- Carries a radio antenna upright beside a robot's side panel, 40 a year.
- Datum: on the panel's outer face, at the height of the antenna's seat; x across, y up, z outward.
- Panel: 3 mm sheet with M3 threads at (±6.5, -13).
- Antenna: 22 g, 144 tall, on a 9.5 threaded socket with a 14 foot. Its axis is at z 25.
- From below come a nut 12.7 across flats and an elbow plug 14.5 in diameter, which reaches down to y -41.
- People and loads brush against the antenna; allow 10 N at its tip.
- It is exposed, and handled whenever the antenna is changed.

A simple angle does this: one leg on the panel, one shelf under the antenna. I laser-cut it from 2 mm stainless steel and bend it once. It needs no coating that the nut would scrape off.

A 10 N knock at the tip gives 1.4 N m. At the bend, 24 wide, that is 90 MPa. At the socket's hole, where 14.3 of width remains, it is about 150 MPa, still elastic.

The shelf reaches 36 out, 11 beyond the antenna's axis, so nut and foot lie fully on metal. The hole is 9.7 for the 9.5 thread. The leg is 20 tall and has two 3.4 holes. Their screw heads stay close to the panel, and the elbow begins about 18 out, so it passes in front of them.

The shelf's two outer corners stand 36 out from the panel, where people brush past and hands change the antenna. Left square, they would be sharp enough to cut, so both are rounded to radius 5 in the laser's outline, and all cut edges are deburred. Nut and foot still lie fully on metal: they reach 7.3 from the antenna's axis, and the rounded corners stay at least 13 from it.

The part in OpenSCAD (millimetres):

```openscad
// Antenna bracket. It lies on the side panel: x across, y up with the shelf's top at 0, z outward.

$fn = 96;
eps = 0.01;

CLEARANCE = 3.4; // M3

ANTENNA_OUT = 25;
BRACKET_W = 24;
BRACKET_L = 36;
BRACKET_H = 20;
BRACKET_T = 2;
BRACKET_HOLE = 9.7;
BRACKET_SCREWS = [[-6.5, -13], [6.5, -13]];
BRACKET_CORNER = 5; // rounds the shelf's free corners, which people brush against; all cut edges are deburred

// The area within the bend, from a depth into the sheet; over extends it past the sheet's ends.
module within(depth, over = 0) {
    hull() {
        translate([-2 * BRACKET_T, 2 * BRACKET_T])
            circle(2 * BRACKET_T - depth);
        polygon([
            [-BRACKET_H - over, depth],
            [-depth, BRACKET_L + over],
            [-BRACKET_H - over, BRACKET_L + over]
        ]);
    }
}

// Section of a bent sheet: the inner radius of the bend is one thickness.
module bent() {
    difference() {
        within(0);
        within(BRACKET_T, eps);
    }
}

// The bracket's outline, seen along y.
module outline() {
    hull() {
        translate([-BRACKET_W / 2, -eps])
            square([BRACKET_W, BRACKET_T]);
        for (side = [-1, 1])
            translate([side * (BRACKET_W / 2 - BRACKET_CORNER), BRACKET_L - BRACKET_CORNER])
                circle(BRACKET_CORNER);
    }
}

difference() {
    intersection() {
        rotate([90, 0, 90])
            linear_extrude(BRACKET_W, center = true)
                bent();
        translate([0, eps, 0])
            rotate([90, 0, 0])
                linear_extrude(BRACKET_H + 2 * eps)
                    outline();
    }

    // screws
    for (p = BRACKET_SCREWS)
        translate([p[0], p[1], -eps])
            cylinder(d = CLEARANCE, h = BRACKET_T + 2 * eps);

    // BNC socket
    translate([0, eps, ANTENNA_OUT])
        rotate([90, 0, 0])
            cylinder(d = BRACKET_HOLE, h = BRACKET_T + 2 * eps);
}
```
